A camera pod hangs in front of a horizontal rail, from an angle that lies on the rail's top and front. While its clamps are slack for a sideways move, the pod would tip forward and off. This part prevents that from behind the rail.

- Rail: 40 x 40 mm anodised aluminium profile, with an 8.2 mm wide slot along the middle of each face.
- The angle's upper leg is 350 mm long. Its underside lies 0.5 mm above the rail's top, and it reaches 14.5 mm behind the rail's back face. Its front leg bears on the rail's front down to 35 mm below the rail's top.
- In the upper leg: 4.5 mm holes at -100, 0 and 100 mm along, 6.3 mm behind the rail's back face. M4 screws 20 mm long come from above through 5 mm of metal.
- Tipping moment: 5.5 N m with a loaded pod.
- The pod slides about 200 mm each way by hand, and must not scratch the rail.
- Two a year.

It rubs on an anodised rail, so I make it of acetal, which slides dry and is softer than the coating. A plain bar, sawn to length and tapped, does the job.

The bar is 300 mm long, 12 mm thick and 20 mm high. With the screws on its centreline, its face stands 0.3 mm behind the rail: free to slide, yet the pod can hardly tilt. It reaches 19.5 mm down the rail's back, so its lower edge stands over the slot, which begins 15.9 mm down.

When the pod tips, the angle bears on the rail's front 35 mm below its top, and the bar on its back above the slot, at least 19 mm higher. The bar then takes at most 5.5 N m / 0.019 m = 290 N. At the slot's edge, 16.4 mm below the angle, that levers on the screws, half the bar's thickness away, with about 260 N each. The M4 threads run right through the bar, and the screws engage 15 mm of them, which suits a soft plastic.

CAD program (build123d, mm):

```python
"""Carriage hook: the bar behind the rail.

x runs along the rail, z is up. The origin is the middle of the bar's top, 0.5 mm above the rail's top and 6.3 mm behind its back face.
"""

from collections import namedtuple
from build123d import *

DOWN = (0, 0, -1)
STAND = (Align.CENTER, Align.CENTER, Align.MIN)
HANG = (Align.CENTER, Align.CENTER, Align.MAX)
PITCH = {3: 0.5, 4: 0.7, 5: 0.8, 6: 1, 8: 1.25, 10: 1.5, 12: 1.75, 16: 1.5}  # M16 is fine
TAP_DRILL = {3: 2.5, 4: 3.3, 5: 4.2, 6: 5, 8: 6.8, 10: 8.5, 12: 10.2, 16: 14.5}
Bore = namedtuple("Bore", "at into d depth kind sink")


def tapped(spots, into, d, depth, blind=False):
    return [Bore(at, into, d, depth, "blind" if blind else "tapped", 0) for at in spots]


def drill_depth(hole):
    """A blind thread is drilled three pitches deeper than it is tapped."""
    return hole.depth + 3 * PITCH[hole.d] if hole.kind == "blind" else hole.depth


HOOK = (300, 12, 20)
HOOK_SCREWS = (-100, 0, 100)
HOOK_HOLES = tapped([(x, 0, 0) for x in HOOK_SCREWS], DOWN, 4, HOOK[2])


def facing(at, way, along=None):
    """A place whose z points that way, and whose x lies along the other."""
    return Plane(at, x_dir=along, z_dir=way).location


def drill(holes):
    for hole in holes:
        with Locations(facing(hole.at, hole.into)):
            Cylinder(hole.d / 2, hole.depth, align=STAND, mode=Mode.SUBTRACT)
            if hole.kind == "blind":
                Cylinder(TAP_DRILL[hole.d] / 2, drill_depth(hole), align=STAND, mode=Mode.SUBTRACT)
            if hole.sink:
                Cone(hole.sink / 2, hole.d / 2, (hole.sink - hole.d) / 2, align=STAND, mode=Mode.SUBTRACT)


with BuildPart() as hook:
    Box(*HOOK, align=HANG)
    drill(HOOK_HOLES)

result = hook.part
```
